Fingers turn this knob through 280° to set the delay of a timer relay, against at most 20 mN m of friction. The scale marks lie flat on the relay's front, 6 to 7.8 mm from the axis, and must be readable at every setting. With the front face as datum, a potentiometer shaft ends 3 mm out; it is 6 mm across, and 4.5 mm over a flat on its last 6 mm. The pointer belongs opposite that flat. The shaft passes a 9.6 mm hole in the front, and the potentiometer's body lies 5.2 mm behind the face. Two 3 mm lamps stand 11.3 mm from the axis and must stay visible. The knob mustn't rub on the front, nor work loose or show play. 300,000 a year.

A knob big enough to grip has to cover the marks, so I mould it in clear polycarbonate. At 19 mm across it clears the lamps by 0.3 mm, and 20 mN m takes only about 2 N at the rim. The rim has 240 fine serrations, 0.06 mm deep, for grip.

The bore's floor is 2.4 mm above the rim's lower edge. It bottoms on the shaft's end, 3 mm out, so the rim always stands 0.6 mm off the front, however hard the knob is pressed on.

The hub reaches 2.7 mm below the rim, for 5.1 mm of bore on the shaft. The bore is slightly loose on the round side, where three crush ribs press the shaft's flat against the bore's. This takes out the play. The ribs ramp in from the mouth, so the knob starts easily.

Roof and skirt are about 1 mm thick, to mould clear without sinks. The pointer is a groove 0.15 mm deep, opposite the flat.

CAD program (build123d, mm):

```python
"""Dial. z = 0 is the rim's lower edge, 0.6 mm off the relay's front, and z points away from the relay.

FRONT_Z, BOARD_Z, BOARD_TOP and DIAL_Z are heights above the face of the relay's base.
"""

from build123d import *

PLAY = 0.2
CRUSH = 0.2
FROM_Y = (Align.CENTER, Align.MIN)
FLARE = 0.3
FRONT_Z = 52.2
BOARD_T = 1
BOARD_Z = 39.2
BOARD_TOP = BOARD_Z + BOARD_T
SHAFT_D = 6
SHAFT_FLAT = 4.5
SHAFT_L = 15
DIAL_D, DIAL_H, DIAL_Z = 19, 3.7, FRONT_Z + 0.6
SERRATIONS, SERRATION_DEPTH, SERRATION_H, DIAL_EDGE = 240, 0.06, 3, 0.4
DIAL_WALL, HUB_WALL, HUB_L, HUB_RIB, HUB_RIB_L = 1, 1.3, 5.4, 0.4, 2
TICK_R = 6.9
TICK_DEPTH = 0.15


def plug_plane(z):
    return Plane.XY.offset(z)


def shaft_section(grow=0):
    """The standard 6 mm flatted shaft."""
    with BuildSketch() as section:
        Circle(SHAFT_D / 2 + grow)
        with Locations((0, SHAFT_D / 2 - SHAFT_FLAT - grow)):
            Rectangle(2 * SHAFT_D, 2 * SHAFT_D, align=FROM_Y, mode=Mode.INTERSECT)
    return section.sketch


ceiling, seat, rim = DIAL_H - DIAL_WALL, BOARD_TOP + SHAFT_L - DIAL_Z, DIAL_D / 2 - SERRATION_DEPTH
mouth = ceiling - HUB_L
with BuildPart() as dial:
    with BuildSketch():
        Circle(rim - 0.01)
    extrude(amount=DIAL_H, taper=1)
    fillet(dial.edges().sort_by(Axis.Z)[-1], DIAL_EDGE)
    with BuildSketch():
        Circle(DIAL_D / 2 - 1.15)
    extrude(amount=ceiling, taper=1, mode=Mode.SUBTRACT)
    with BuildSketch(plug_plane(ceiling)):
        add(shaft_section(HUB_WALL))
    extrude(amount=-HUB_L, taper=1)
    fillet(dial.edges().filter_by_position(Axis.Z, ceiling - 0.01, ceiling + 0.01), 0.3)
    for z, grow in ((seat, 0), (mouth + FLARE, 0), (mouth, FLARE)):  # the bore's floor seats on the shaft, and keeps the rim off the case
        with BuildSketch(plug_plane(z)), Locations((0, PLAY / 2)):
            add(shaft_section(PLAY / 2 + grow))
    loft(ruled=True, mode=Mode.SUBTRACT)
    for angle in (30, 90, 150):  # three ramped crush ribs press the shaft's flat on the bore's
        for z, sunk in ((seat, 0), (seat - HUB_RIB_L, 0), (mouth + 2 * FLARE, HUB_RIB + 0.05)):
            with BuildSketch(plug_plane(z)), Locations((0, -CRUSH)), PolarLocations(SHAFT_D / 2 + HUB_RIB + sunk, 1, angle):
                RegularPolygon(HUB_RIB, 3, rotation=180)
        loft(ruled=True)
    with BuildSketch(plug_plane(DIAL_H)), Locations((0, TICK_R - 0.7)):  # pointer
        SlotOverall(5, 0.5, rotation=90)
    extrude(amount=-TICK_DEPTH, mode=Mode.SUBTRACT)
    with BuildSketch():  # the rim's fine serration
        Polygon(*[Vector(rim + k % 2 * SERRATION_DEPTH, 0).rotate(Axis.Z, k * 180 / SERRATIONS) for k in range(2 * SERRATIONS)], align=None)
        Circle(rim - DIAL_WALL / 2, mode=Mode.SUBTRACT)
    extrude(amount=SERRATION_H)

result = dial.part
```
